A toothed blade on a motor-driven roller feeds solder wire. This part holds the blade on the roller, and lets the operator turn the wire on by hand. Distances are from the motor's face, along the shaft.

- The blade's front face is at 17.65 mm. It has an 8 mm bore, and its teeth run from 11.5 to 12.6 mm across. A flat on the roller drives it.
- The roller's 7.98 mm land passes through the blade to 25 mm. An M6 stud follows, threaded from 27 to 33 mm.
- Beside the blade, a guide roller leaves room for 12.7 mm across with 0.9 mm wire, and for 12.3 mm when it is set for the thinnest, 0.5 mm.
- A clear cover lies from 30 to 33 mm, with a 16.5 mm hole. It must come off without removing this part.
- Hand torque is about 0.09 N m, in both directions.
- Flux dust is present.
- Quantity: 200 a year.

It is a long nut with a handle, turned in one piece from stainless 303, which resists flux and gives a durable thread.

Its front ring is 11.5 mm across, the root circle of the blade's teeth. So it supports the thin blade right up to the teeth, and still clears the guide roller. The 8.1 mm bore slips over the land and ends at 25.5 mm, half a millimetre beyond it. The nut thus tightens on the blade and not on the roller. The M6 thread takes all 6 mm of the stud and has 1.6 mm to spare past its end.

The neck reaches through the cover to 34 mm. There the grip begins, 15 mm across and 12 mm long: 0.09 N m needs 12 N at the fingers. At 15 mm it passes the cover's 16.5 mm hole. Turning it backward would unscrew it, so it goes on with thread locker.

The part in build123d (millimetres):

```python
"""Feed knob. Clamps the blade, goes on with thread locker, and turns the wire on by hand; z = 0 is the motor's face."""

from build123d import *

LEAD_IN = 0.5  # chamfer of seats and shaft ends


def around(middle, width):
    return middle - width / 2, middle + width / 2


def outline(points, plane=Plane.XY):
    """A sketch through (x, y) corners; a third number rounds that corner."""
    with BuildSketch() as sketch:
        with BuildLine():
            Polyline(*[p[:2] for p in points], close=True)
        make_face()
        for p in points:
            if len(p) > 2:
                fillet(sketch.vertices().sort_by_distance((p[0], p[1], 0))[0], p[2])
    return plane * sketch.sketch


def turned(profile, mode=Mode.ADD):
    """Revolves a profile of (diameter, z) about z."""
    revolve(outline([(p[0] / 2, *p[1:]) for p in profile], Plane.XZ), Axis.Z, mode=mode)


WIRE_Y = -12.5
CASE_FACE = 5
ROLLER_D = 11.5
ROLLER_KNOB = (15, 34, 46)
BLADE_THICK = 0.3
BLADE_BORE = 8
BLADE_Z = around(CASE_FACE - WIRE_Y, BLADE_THICK)
ROLLER_STUD = (25, 33)

(knob, neck, top), (root, end), bore, c = ROLLER_KNOB, ROLLER_STUD, BLADE_BORE + 0.1, LEAD_IN
with BuildPart() as nut:
    turned([(bore, BLADE_Z[1]), (ROLLER_D, BLADE_Z[1]), (ROLLER_D, neck - c), (ROLLER_D + 2 * c, neck), (knob, neck), (knob, top - 1), (knob - 2, top), (0, top), (0, end + 5.5), (5, end + 4.6),
            (5, end + 1.6), (6, end + 1.6), (6, root + c), (bore, root + c)])

result = nut.part
```
